This plate joins a walking robot's left ankle sensor to its rubber sole. Origin: the sensor's axis, on its lower face.

Requirements:
- Sensor above: 80 mm across, six M5 threads on a 66 mm circle, the first straight out to the side.
- Sole below, glued on: 150 × 250 mm with 8 mm corners. It reaches 140 ahead, 110 behind, 83 outboard and 67 inboard. It needs a flat face with nothing standing out.
- No more than 8 mm between sensor and sole.
- Load: the whole robot with its payload, 640 N, may stand on the toe's edge; landings add to that.
- A storage stand grips the foot by two M4 screws from above, 47 ahead, at 70 outboard and 54 inboard.
- Indoor floors, frequent knocks at the rim. It swings with every step, so grams count.
- Two a year.

The toe is a cantilever ahead of the sensor, so bending decides the plate. I mill it from 7 mm 7075-T6, held flat on a spoil board because it is wide and thin.

Six pockets, 4 mm deep, open downward where the sole covers them: three under the toe and three under the heel. They leave a 3 mm skin with 8 mm ribs between them, and take out about 0.15 kg. The middle stays solid under the sensor.

The weakest section crosses the toe pockets 79 mm behind the edge. There 640 N gives 50.6 N m. Skin and ribs together have a second moment of 1,870 mm⁴, so the ribs' lower faces see about 126 MPa. 7075 leaves a factor of about four for landings.

The six M5 screws are countersunk from below, flush under the sole. The stand's M4 threads go right through, in solid metal just behind the toe pockets.

The model, in build123d:

```python
"""Left foot plate. Drawn about the ankle's centre, on the sensor's axis and 100 mm above its lower face; ahead is -y, outboard +x."""

import math
from typing import NamedTuple
from build123d import *

HIP_DROP = 78  # here, from the ankle's centre down to the sensor's top
LEAD_IN = 0.3
PITCH = {2.5: 0.45, 3: 0.5, 4: 0.7, 5: 0.8, 6: 1, 8: 1.25}
CLEARANCE = {2.5: 2.9, 2.9: 3.4, 3: 3.4, 4: 4.5, 5: 5.5, 6: 6.6, 8: 9}
CAP_HEAD = {2.5: 4.5, 2.9: 5.5, 3: 5.5, 4: 7, 5: 8.5, 6: 10, 8: 13}
CAP, BUTTON, SUNK, TAPPING = "ISO4762", "ISO7380", "ISO10642", "TAPPING"  # machine screws and plain nuts go on with medium threadlocker
SENSOR_HEIGHT = 22
SENSOR_CIRCLE = 66
FOOT_WIDTH = 150
FOOT_TOE = 140
FOOT_HEEL = 110
FOOT_X = 8
FOOT_PLATE = 7
Z = Vector(0, 0, 1)


def aim(point, way, x_dir=None):
    """A place at the point whose z looks along the way."""
    return Plane(origin=point, x_dir=x_dir, z_dir=way).location


def spoke(radius, angle, z=0):
    return Vector(radius * math.cos(math.radians(angle)), radius * math.sin(math.radians(angle)), z)


def outline(points, radius=0, plane=Plane.XY):
    with BuildSketch(plane) as sketch:
        Polygon(*(points if turning(points) > 0 else points[::-1]), align=None)
        if radius:
            fillet(sketch.vertices(), radius)
    return sketch.sketch


def turning(points):
    return sum(a[0] * b[1] - a[1] * b[0] for a, b in zip(points, [*points[1:], points[0]]))


def half_section(*corners, edge=LEAD_IN):
    """The section of a turned piece from (diameter, z) corners, with every square outside edge chamfered."""
    points, broken = [Vector(d / 2, z) for d, z in corners], []
    sense = turning(corners)
    for before, point, after in zip([points[-1], *points], points, [*points[1:], points[0]]):
        a, b = point - before, after - point
        if edge and point.X and abs(a.dot(b)) < 1e-9 and a.cross(b).Z * sense > 0 and min(a.length, b.length) > 2.2 * edge:
            broken += [point - a.normalized() * edge, point + b.normalized() * edge]
        else:
            broken.append(point)
    return outline([(p.X, p.Y) for p in broken], plane=Plane.XZ)


def spun(*corners, edge=0):
    with BuildPart() as tool:
        revolve(half_section(*corners, edge=edge), Axis.Z)
    return tool.part


def cut(tool, *places):
    add([place * tool for place in places], mode=Mode.SUBTRACT)


def bore(d, z0, z1, *places, lead=0):
    """A round hole from z0 to z1 along each place's z; lead chamfers its mouth, at z0."""
    mouth = [(d + 2 * lead, z0), (d, z0 + math.copysign(lead, z1 - z0))] if lead else [(d, z0)]
    cut(spun((0, z0), *mouth, (d, z1), (0, z1)), *(places or [Pos()]))


class Bolts(NamedTuple):
    """Like screws. A spot lies under a head, with z away from the tip; the thread takes hold after the grip; sink is the counterbore."""

    kind: str
    d: float
    length: float
    grip: float
    spots: list
    sink: float = 0

    @property
    def name(self):
        label = {CAP: "Cap screw M", BUTTON: "Button screw M", SUNK: "Countersunk screw M", TAPPING: "Tapping screw "}[self.kind]
        return f"{label}{self.d:g}x{self.length:g}"

    @property
    def well(self):
        return math.ceil(2 * (1.9 * self.d if self.kind == BUTTON else CAP_HEAD[self.d]) + 1) / 2

    def at(self, *places):
        return self._replace(spots=[place * spot for place in places for spot in self.spots])


def bolts(kind, d, length, grip, way, points, sink=0):
    return Bolts(kind, d, length, grip, [aim(point, way) for point in points], sink)


def bolt_circle(kind, d, length, grip, way, circle, z, angles, sink=0):
    return bolts(kind, d, length, grip, way, [spoke(circle / 2, angle, z) for angle in angles], sink)


def round_the_clock(count, start=0):
    return [start + k * 360 / count for k in range(count)]


def holes(*sets):
    """Clearance holes, with their counterbores or countersinks."""
    for b in sets:
        clear = CLEARANCE[b.d]
        if b.kind == SUNK:
            head = [(0, 0), (2.24 * b.d + 0.2, 0), (clear, (clear - 2.24 * b.d - 0.2) / 2)]
        else:
            head = [(0, b.sink), (b.well, b.sink), (b.well, 0), (clear, 0)] if b.sink else [(0, 0), (clear, 0)]
        cut(spun(*head, (clear, -b.grip), (0, -b.grip)), *b.spots)


def threads(*sets, through=0):
    """Tapped holes, five pitches deeper than their screws reach, or through so much; pilot holes for tapping screws."""
    for b in sets:
        d, spare = (2.3, 1.5) if b.kind == TAPPING else (b.d, 5 * PITCH[b.d])
        bore(d, -b.grip, -b.grip - through if through else -b.length - spare, *b.spots)


FOOT_TOP = -HIP_DROP - SENSOR_HEIGHT
SENSOR_BOLTS = bolt_circle(SUNK, 5, 16, FOOT_PLATE, -Z, SENSOR_CIRCLE, FOOT_TOP - FOOT_PLATE, round_the_clock(6))
STAND_BOLTS = bolts(BUTTON, 4, 6, 0, Z, [(FOOT_X + x, -47, FOOT_TOP) for x in (-62, 62)])  # close the threads by which a foot is held on its stand


def footprint(z):
    with BuildSketch(Plane.XY.offset(z)) as sketch:
        with Locations((FOOT_X, (FOOT_HEEL - FOOT_TOE) / 2)):
            RectangleRounded(FOOT_WIDTH, FOOT_TOE + FOOT_HEEL, 8)
    return sketch.sketch


with BuildPart() as plate:
    extrude(footprint(FOOT_TOP), -FOOT_PLATE)
    with BuildSketch(Plane.XY.offset(FOOT_TOP - FOOT_PLATE)):  # pockets above the sole
        for y, depth in ((-90, 76), (76, 46)):
            with Locations((FOOT_X, y)):
                with GridLocations(46, 0, 3, 1):
                    RectangleRounded(38, depth, 9)
    extrude(amount=4, mode=Mode.SUBTRACT)
    holes(SENSOR_BOLTS)
    threads(STAND_BOLTS, through=FOOT_PLATE)

result = plate.part
```
